This beam joins the front and rear corners on the right of a spraying drone's frame. Datum: its middle; x aft, y outboard, z up.

- Corners: 330 mm apart. Their 4 mm wings lie on the outer face, y = 10, with M6 screws at x ±128 and ±154, z ±12, and 8 x 10 mm spring pins at x ±141, z ±15.5.
- On top, z = 25: load cell, M4 at x −113 and −3; battery cradle, M4 at x 106 and 142, y −1.2.
- Underneath, z = −25: tank stops, M4 at x −138, −106, 32 and 64.
- Outside: arm holder, M4 at x 32 and 50, z ±14.
- Leads up to 5 mm thick run end to end, entering at y −2, z ±11.
- The tank starts at y = −15.

Full thrust puts 150 N m of vertical bending on the pins and at most 190 N m at mid-length. Spray and washing wet it. We need 20,000 a year.

Every hole lies square to a constant section, so I extrude 6061-T6, saw it to 330 mm and drill it in a jig. It is anodised against the spray.

The pins decide the wall. They sit 31 mm apart, so 150 N m puts 4.8 kN on each. In a 2 mm wall that would be 300 MPa of bearing stress, above yield. I thicken the outer wall to 6 mm in two lands, which brings it to 100 MPa and gives the M6 screws a full 6 mm of thread. Between the lands, where there are no holes, the wall returns to 2 mm, like the inner one.

Top and bottom flanges are 5 mm thick to hold the M4 threads. They also put metal where bending needs it. The 50 x 20 mm section has a modulus of about 5,750 mm³, so 190 N m gives 33 MPa away from the holes. The hollow is 12 mm wide beside the lands, which leaves the leads a clear way.

The model, in FreeCAD:

```python
"""Right side beam."""

import FreeCAD as App
import Part
from FreeCAD import Vector

UP = Vector(0, 0, 1)
DOWN = Vector(0, 0, -1)
BOTH = (1, -1)
BEAM_H, BEAM_W, BEAM_WALL, BEAM_LAND, BEAM_FLANGE, BEAM_WEB = 50, 20, 2, 6, 5, 12  # the outer wall's two lands and the flanges take the threads
FRAME_Y = 155
SIDE_END = 165
BEAM_Y = FRAME_Y - BEAM_W / 2
WING_SCREWS = (11, 37)
WING_ROW = 12
LAP_PIN_D = 8
LAP_PIN_AT = 24
LAP_PIN_ROW = 15.5
HOLDER_SCREWS = [(x, z) for x in (32, 50) for z in (-14, 14)]
TANK_BODY = (630, -158, 53, 130, 60, 29)  # height, first x, last x, half width, corner cut at the first and at the last x
TANK_STOP_W = 56
TANK_STOP_SCREWS = [(-16, 0), (16, 0)]
CELL_X = -58
CELL_PITCH = 110
GUIDE_X = 124
CRADLE_SCREWS = (-18, 18)
CRADLE_SCREW_Y = 143.8


def outline(points, r):
    """A polygon of square corners, rounded, across the beam's start."""
    corners = [Vector(-SIDE_END, y, z) for y, z in points]
    arcs = []
    for i, p in enumerate(corners):
        before = corners[i - 1] - p
        after = corners[(i + 1) % len(corners)] - p
        a = p + before * (r / before.Length)
        b = p + after * (r / after.Length)
        centre = a + b - p
        to_corner = p - centre
        arcs.append((a, centre + to_corner * (r / to_corner.Length), b))
    edges = []
    for i, (a, middle, b) in enumerate(arcs):
        edges.append(Part.LineSegment(arcs[i - 1][2], a).toShape())
        edges.append(Part.Arc(a, middle, b).toShape())
    return Part.Face(Part.Wire(edges))


def mirrored(half):
    """Completes an outline that is symmetric about its x axis."""
    return half + [(x, -y) for x, y in half[::-1]]


def beam_section(out):
    """Across the beam, with the lands toward out."""
    wall, land, flange = out * (BEAM_W / 2 - BEAM_WALL), out * (BEAM_W / 2 - BEAM_LAND), BEAM_H / 2 - BEAM_FLANGE
    hollow = outline(mirrored([(-wall, flange), (land, flange), (land, BEAM_WEB / 2), (wall, BEAM_WEB / 2)]), 1.5)
    return outline(mirrored([(-BEAM_W / 2, BEAM_H / 2), (BEAM_W / 2, BEAM_H / 2)]), 0.5), hollow


def tank_stops():
    """x of the stops before and behind the tank's body; their flanks clear its cut corners by 1.5."""
    _, x0, x1, half, c0, c1 = TANK_BODY
    reach = TANK_STOP_W / 2 + 1 - (FRAME_Y - BEAM_W - half)
    return x0 + c0 - reach, x1 - c1 + reach


def side_beam_holes(side):
    """All holes open into the hollow."""
    face = side * BEAM_W / 2
    inward = Vector(0, -side, 0)
    wings = [(e * (SIDE_END - s), z * WING_ROW) for e in BOTH for s in WING_SCREWS for z in BOTH]
    pins = [(e * (SIDE_END - LAP_PIN_AT), z * LAP_PIN_ROW) for e in BOTH for z in BOTH]
    on_top = [(CELL_X + e * CELL_PITCH / 2, 0) for e in BOTH] + [(GUIDE_X + x, side * (CRADLE_SCREW_Y - BEAM_Y)) for x in CRADLE_SCREWS]
    return ([Part.makeCylinder(LAP_PIN_D / 2, 7, Vector(x, face, z), inward) for x, z in pins]
            + [Part.makeCylinder(6 / 2, 9, Vector(x, face, z), inward) for x, z in wings]
            + [Part.makeCylinder(4 / 2, 8, Vector(x, face, z), inward) for x, z in HOLDER_SCREWS]
            + [Part.makeCylinder(4 / 2, 8, Vector(x, y, BEAM_H / 2), DOWN) for x, y in on_top]
            + [Part.makeCylinder(4 / 2, 8, Vector(x + dx, 0, -BEAM_H / 2), UP) for x in tank_stops() for dx, _ in TANK_STOP_SCREWS])


side = 1

along = Vector(2 * SIDE_END, 0, 0)
body, hollow = beam_section(side)
beam = body.extrude(along).cut(hollow.extrude(along))
for hole in side_beam_holes(side):
    beam = beam.cut(hole)

result = beam
Part.show(result)
```
